All of a router's cables meet its cabinet's plugs in one housing on a cable tray. Datum: tray surface, 85 mm out from the frame's side and 125 mm behind the tray's front end; x outward, y forward, z up.

- Five panel sockets with 20 mm threads and nuts 23 mm across flats, plugged from the outer side.
- Seven cables arrive from behind, centred on x = -5, through one membrane grommet: 40 mm hole, 45 mm lip.
- Two cables leave downward through a 27 mm hole in the tray at x = 4, y = 64.
- Inside: a circuit board on a 32 x 72 mm hole pattern, and an earth bar with two M5 screws 14 mm apart.
- A separate lid will close it; a technician must see and reach the board.
- A moving chain passes 279 mm above the tray.
- Dust; tugs on plugs.
- 300 a year.

The box is one blank of 2 mm DC01, laser cut and folded: floor, two walls, a rear end and two flanges turned in at the top. The top and the front stay open for the lid, so hands and tools can reach in from two sides.

The grommet sets the height. Its 45 mm lip, centred at z = 35, fits the 66 mm walls with room above and below. The five 20.2 mm socket holes stand in a row along the outer wall at 32 mm pitch. The nuts are 26.6 mm over their corners, which leaves about 5 mm between them. With the board and earth bar, that row gives a box of 240 x 100.

The 18 mm flanges take four M4 clinch nuts for the lid. The floor has four holes for M5 screws to the tray, four for clinched board standoffs, two for the earth bar's screws, and a 20 mm grommet hole over the tray's opening.

Dust sets the rear end's width. If it were only as wide as its bend, 92 mm between walls 96 mm apart, it would leave two slots 2 mm wide and as high as the box. Above the bend it is therefore 95.8 mm wide and meets the walls corner to corner, with a seam of about 0.1 mm.

Smaller openings remain. At the foot of each seam is a 4 mm square hole through the floor, where the bends stop short of the corner. The rear end's top edge lies 0.5 mm below the flanges' top, which leaves a gap 96 mm wide under the lid. The flanges' ends leave notches 4 mm high under the lid, 1 mm long at the rear corners and 3 mm at the front. The seams and all of these are filled with neutral-cure silicone sealant, under the lid level with the flanges, after painting and before the box is wired. The sealant cures before the lid goes on, so that the lid still comes off.

The lid's front hangs 0.5 mm clear of the front edges of the walls and floor, and dust would pass there too. The lid's designer is asked for soft foam tape, 1 mm thick, inside that front along both sides and the foot; the box's edges squeeze it to 0.5 mm.

CAD program (CadQuery, mm):

```python
"""Connector box."""

import math
import cadquery as cq

CLEAR = {3: 3.4, 4: 4.5, 5: 5.5, 6: 6.6, 8: 9}
CLINCH = {4: (5.4, 7.9), 5: (6.4, 8.7)}  # self-clinching nuts: shank and body
SHEET = 2
SEAM_GAP = 0.1  # each side of a welded or sealed corner
BOX = dict(at=(695, 1330), width=100, length=240, height=66, flange=18, socket_z=33, entry_z=35,
           grommet=(4, 64), screws=(42, 200), screws_x=-5, lid_screws=(78, 200))
EARTH_BAR = dict(at=(-5, -66), screws=14)  # in the box
BOARD = dict(holes=(32, 72), at=(-11, 0))
SOCKETS = {"spindle": -32, "signal": 0, "Z motor": 32, "Y motor": 64, "X motor": 96}  # along the box
SOCKET_HOLE = 20.2
GROMMET_HOLE = 20
ENTRY_HOLE = 40
STANDOFF_D = 4.2  # M3 clinch standoff
Y_CHAIN_X = 690

a, b, h = BOX["width"] / 2, BOX["length"] / 2, BOX["height"]
bend = 2 * SHEET  # outer bend radius
seam = SHEET + SEAM_GAP

# Floor, walls and flanges: a folded channel, open at the top
inside = (
    cq.Workplane("XY", origin=(0, 0, h / 2))
    .box(2 * (a - SHEET), 2 * b, h - 2 * SHEET)
    .edges("|Y").fillet(bend - SHEET)
)
opening = cq.Workplane("XY", origin=(0, 0, h)).box(2 * (a - BOX["flange"]), 2 * b, 4 * SHEET)
# Side view of the channel, with its ends trimmed back at the seams and flanges
side_view = (
    cq.Workplane("YZ")
    .polyline([
        (bend - b, 0), (b, 0), (b, h - bend), (b - 3, h - bend), (b - 3, h),
        (3 - b, h), (3 - b, h - bend), (seam - b, h - bend), (seam - b, bend), (bend - b, bend),
    ])
    .close()
    .extrude(2 * a, both=True)
)
channel = (
    cq.Workplane("XY", origin=(0, 0, h / 2))
    .box(2 * a, 2 * b, h)
    .edges("|Y").fillet(bend)
    .cut(inside)
    .cut(opening)
    .intersect(side_view)
)

# The rear end meets the walls corner to corner; the seams are filled with silicone sealant after painting
c = math.sqrt(0.5)
end_bend = (
    cq.Workplane("YZ")
    .moveTo(bend - b, 0)
    .threePointArc((bend - b - bend * c, bend - bend * c), (-b, bend))
    .lineTo(SHEET - b, bend)
    .threePointArc((bend - b - SHEET * c, bend - SHEET * c), (bend - b, SHEET))
    .close()
    .extrude(a - bend, both=True)
)
end = (
    cq.Workplane("XY", origin=(0, -b, bend))
    .box(2 * (a - seam), SHEET, h - 0.5 - bend, centered=(True, False, False))
)
box = channel.union(end_bend).union(end)

# Holes in the wall and the rear end
sockets = (
    cq.Workplane("YZ", origin=(a, 0, 0))
    .pushPoints([(y, BOX["socket_z"]) for y in SOCKETS.values()])
    .circle(SOCKET_HOLE / 2)
    .extrude(-SHEET)
)
entry = (
    cq.Workplane("XZ", origin=(0, -b, 0))
    .center(Y_CHAIN_X - BOX["at"][0], BOX["entry_z"])
    .circle(ENTRY_HOLE / 2)
    .extrude(-SHEET)
)
box = box.cut(sockets).cut(entry)

# Holes in the floor
screws = (
    cq.Workplane("XY", origin=(BOX["screws_x"], 0, 0))
    .rarray(*BOX["screws"], 2, 2)
    .circle(CLEAR[5] / 2)
    .extrude(SHEET)
)
earth_screws = (
    cq.Workplane("XY", origin=(*EARTH_BAR["at"], 0))
    .pushPoints([(-EARTH_BAR["screws"] / 2, 0), (EARTH_BAR["screws"] / 2, 0)])
    .circle(CLEAR[5] / 2)
    .extrude(SHEET)
)
standoffs = (
    cq.Workplane("XY", origin=(*BOARD["at"], 0))
    .rarray(*BOARD["holes"], 2, 2)
    .circle(STANDOFF_D / 2)
    .extrude(SHEET)
)
grommet = cq.Workplane("XY", origin=(*BOX["grommet"], 0)).circle(GROMMET_HOLE / 2).extrude(SHEET)
box = box.cut(screws).cut(earth_screws).cut(standoffs).cut(grommet)

# Clinch nut holes for the lid, in the flanges
lid_nuts = (
    cq.Workplane("XY", origin=(0, 0, h))
    .rarray(*BOX["lid_screws"], 2, 2)
    .circle(CLINCH[4][0] / 2)
    .extrude(-SHEET)
)
box = box.cut(lid_nuts)

result = box
```
